This cheek is the inner, undriven side of the left hip fork on a small walking robot; it carries the second bearing of the thigh's pitch axis. Take that axis as datum. The bearing measures 8 x 12 x 3.5 mm and goes in from the thigh's side, where the cheek's face lies 18.8 mm inboard of the thigh's middle. In front, a lug of the hip yoke lies against the same face, with two M3 threads 20.5 mm above the axis, 14.6 and 6.8 mm ahead of it. The yoke's front wall, 18.8 mm ahead of the axis, stops the cheek's front edge. Behind, a plate crosses 18.8 mm from the axis; its M3 hole is 22 mm and its 2.5 mm dowel hole 17.6 mm above the axis, both 21.8 mm inboard of the thigh's middle. A hard landing with the hip at stall puts about 65 N on the bearing. The robot's mid-plane, 38 mm inboard, limits the room. We need one a year.

The bearing sets the thickness. A 6 mm ABS plate takes its 3.5 mm width and keeps a 2.5 mm shoulder, open to 10.8 mm so that it touches only the outer ring. The seat is 0.08 mm under the bearing's size, for a press fit. The 0.5 mm chamfer at its mouth leaves 3 mm of seat, and 65 N on 12 x 3 mm is 1.8 MPa.

Milling gives seat and outline from plate. The lower end is rounded to 9 mm about the axis, which leaves 3 mm round the seat.

The two front screws are only 7.8 mm apart. Alone they would take the bearing's offset of 10.7 mm as a couple of 65 x 10.7 / 7.8 = 89 N. So the plate runs back the full 18.8 mm and is also held at its rear edge, by a blind M3 thread and a reamed dowel seat centred in the thickness. The front holes are countersunk, so no heads stand out toward the other leg.

The part in OpenSCAD (millimetres):

```openscad
// Left hip cheek. The origin lies in the thigh's middle, 45 mm (HIP_DROP) above the pitch axis; x is the robot's left, y its back, z up.

$fn = 96;
eps = 0.01;

HIP_DROP = 45;
PLATE = 6;
HORN_FACE = 37.2;
IDLE_FACE = -0.4;
FORK = (HORN_FACE - IDLE_FACE) / 2;
OUTER = FORK + PLATE;
BEARING_D = 12;
BEARING_W = 3.5;
BEARING_SHOULDER = 10.8;
DOWEL_L = 8;
DOWEL_OUT = 2.5;
DOWEL_SEAT = 2.47;
TIGHT = 0.08;  // of a bearing in ABS
BREAK = 0.5;   // edge chamfer
CHEEK_R = 9;
PITCH = 0.5;      // of an M3 thread
CLEARANCE = 3.4;  // for an M3 screw
SHIELD_LOW = -28.5;
SHIELD_SCREW_Z = -24.5;
HIP_BACK_LOW = -30.5;
HIP_BACK_SCREW_Z = -23;
HIP_BACK_DOWEL_Z = -27.4;

// All holes go down along -z from the face at z = 0.

// Blind hole that ends in the drill's point.
module drilled(d, depth) {
    rotate_extrude()
        polygon([[0, eps], [d / 2, eps], [d / 2, -depth], [0, -depth - 0.3 * d]]);
}

// Blind thread with its drilled end and point.
module tapped(d, depth) {
    translate([0, 0, -depth])
        cylinder(d = d, h = depth + eps);
    drilled(d - PITCH, depth + 3 * PITCH);
}

// Seat for an ISO 10642 head, 2.24 d across.
module countersunk(d, depth) {
    translate([0, 0, -depth - eps])
        cylinder(d = CLEARANCE, h = depth + 2 * eps);
    translate([0, 0, -0.62 * d])
        cylinder(r1 = d / 2, r2 = 1.12 * d + eps, h = 0.62 * d + eps);
}

// Press seat for an MR128, with a shoulder under its outer ring alone; both rims are chamfered.
module bearing_seat() {
    seat = (BEARING_D - TIGHT) / 2;
    shoulder = BEARING_SHOULDER / 2;
    rotate_extrude()
        polygon([
            [0, eps],
            [seat + BREAK + eps, eps],
            [seat, -BREAK],
            [seat, -BEARING_W],
            [shoulder, -BEARING_W],
            [shoulder, -PLATE + BREAK],
            [shoulder + BREAK + eps, -PLATE - eps],
            [0, -PLATE - eps]
        ]);
}

// Outline in (y, z).
module hip_cheek_outline(fore, top) {
    hull() {
        translate([0, -HIP_DROP])
            circle(r = CHEEK_R);
        polygon([[FORK, HIP_BACK_LOW], [FORK, top], [fore, top], [fore, SHIELD_LOW]]);
    }
}

// The plate, with the edges of both broad faces chamfered.
module hip_cheek_plate() {
    translate([-OUTER, 0, 0])
        rotate([90, 0, 90])
            hull() {
                translate([0, 0, BREAK])
                    linear_extrude(PLATE - 2 * BREAK)
                        hip_cheek_outline(-FORK, SHIELD_SCREW_Z + 4.6);
                linear_extrude(PLATE)
                    offset(delta = -BREAK)
                        hip_cheek_outline(-FORK, SHIELD_SCREW_Z + 4.6);
            }
}

module left_hip_cheek() {
    difference() {
        hip_cheek_plate();

        translate([-FORK, 0, -HIP_DROP])
            rotate([0, 90, 0])
                bearing_seat();

        for (y = [-14.6, -6.8])
            translate([-OUTER, y, SHIELD_SCREW_Z])
                rotate([0, -90, 0])
                    countersunk(3, PLATE);

        translate([-FORK - PLATE / 2, FORK, HIP_BACK_SCREW_Z])
            rotate([-90, 0, 0])
                tapped(3, 7);

        translate([-FORK - PLATE / 2, FORK, HIP_BACK_DOWEL_Z])
            rotate([-90, 0, 0])
                drilled(DOWEL_SEAT, DOWEL_L - DOWEL_OUT + 0.7);
    }
}

left_hip_cheek();
```
